This part passes the torque from a robot joint's reducer into the next link. Datum is the reducer's output face.

On the reducer's side there is a ring with a 14 mm bore, six M4 threads on a 40 mm circle, and a hole for a 3 mm pin at 20 mm radius, midway between two of them. The reducer's fixed outer ring begins 1 mm behind the datum, and nothing that turns may touch it. On the link's side there is a socket, 76 mm across and 11 mm deep from the datum. Six radial M4 countersunk screws come in through its wall, 5.75 mm from the datum, at the same angles as the six threads.

A thin cable tube, with a 9.46 mm end, must stand upright on the axis and turn with the output. Its first shoulder is 10 mm behind the datum. Torque peaks at 57 N m when the arm stops hard. The space is dry and sealed. 120 a year.

Everything here is round and concentric, so the flange is turned, then drilled and tapped.

It is a 76 mm disc with a 4 mm web against the reducer and a rim 11 mm deep that fills the link's socket. The rim is 7 mm thick, ten turns of M4 thread for the radial screws. Inside it the recess is 7 mm deep, so the M4 heads on the 40 mm circle sink below the rim. The face is flat at the datum and clears the fixed ring by 1 mm.

If the screws slipped, the 3 mm pin would take 57 / 0.020 = 2.85 kN. On 3 × 4 mm of web that is 238 MPa. In 6061 this comes close to yield; 7075-T6 stands about twice as much.

A 14 mm pilot, 10 mm long, centres the flange in the reducer's ring. Its 9.5 mm bore continues through the web and gives the cable tube a 14 mm long seat for bonding.

The part in CadQuery (millimetres):

```python
"""Shoulder output flange."""

import cadquery as cq

GAP = 0.5
RING_SCREWS = 6
TUBE_SEAT = 9.5
OUTPUT_WEB = 4
OUTPUT_PILOT = 14
PILOT_L = 10
SLIP = 0.04

band, socket, screw = 11, 76, 4
output_pcd, output_screw = 40, 4
PITCH = {2: 0.4, 3: 0.5, 4: 0.7, 5: 0.8, 6: 1, 8: 1, 10: 1, 12: 1.75}
CLEAR = {2: 2.2, 3: 3.4, 4: 4.5, 5: 5.5, 6: 6.6}

output_recess = socket - 3 * screw - 2
output_thread = (socket - output_recess) / 2 + 3 * PITCH[screw]

rim_r = (socket - SLIP) / 2
pilot_r = (OUTPUT_PILOT - SLIP) / 2

flange = (
    cq.Workplane("XZ")
    .polyline([
        (TUBE_SEAT / 2, -OUTPUT_WEB),
        (output_recess / 2, -OUTPUT_WEB),
        (output_recess / 2, -band),
        (rim_r - 0.4, -band),
        (rim_r, -band + 0.4),
        (rim_r, -0.3),
        (rim_r - 0.3, 0),
        (pilot_r, 0),
        (pilot_r, PILOT_L - 0.3),
        (pilot_r - 0.3, PILOT_L),
        (TUBE_SEAT / 2, PILOT_L),
    ])
    .close()
    .revolve(360, (0, 0), (0, 1))
)

output_screws = (
    cq.Workplane("XY")
    .polarArray(output_pcd / 2, 30, 360, RING_SCREWS)
    .circle(CLEAR[output_screw] / 2)
    .extrude(-OUTPUT_WEB)
)
output_dowel = cq.Workplane("XY").center(-output_pcd / 2, 0).circle(3 / 2).extrude(-OUTPUT_WEB)
flange = flange.cut(output_screws).cut(output_dowel)

RING_ANGLES = [(k + 0.5) * 360 / RING_SCREWS for k in range(RING_SCREWS)]

spigot_hole = (
    cq.Workplane("YZ", origin=(socket / 2, 0, -(band + GAP) / 2))
    .circle(screw / 2)
    .extrude(-output_thread)
)
for angle in RING_ANGLES:
    flange = flange.cut(spigot_hole.rotate((0, 0, 0), (0, 0, 1), angle))

result = flange
```
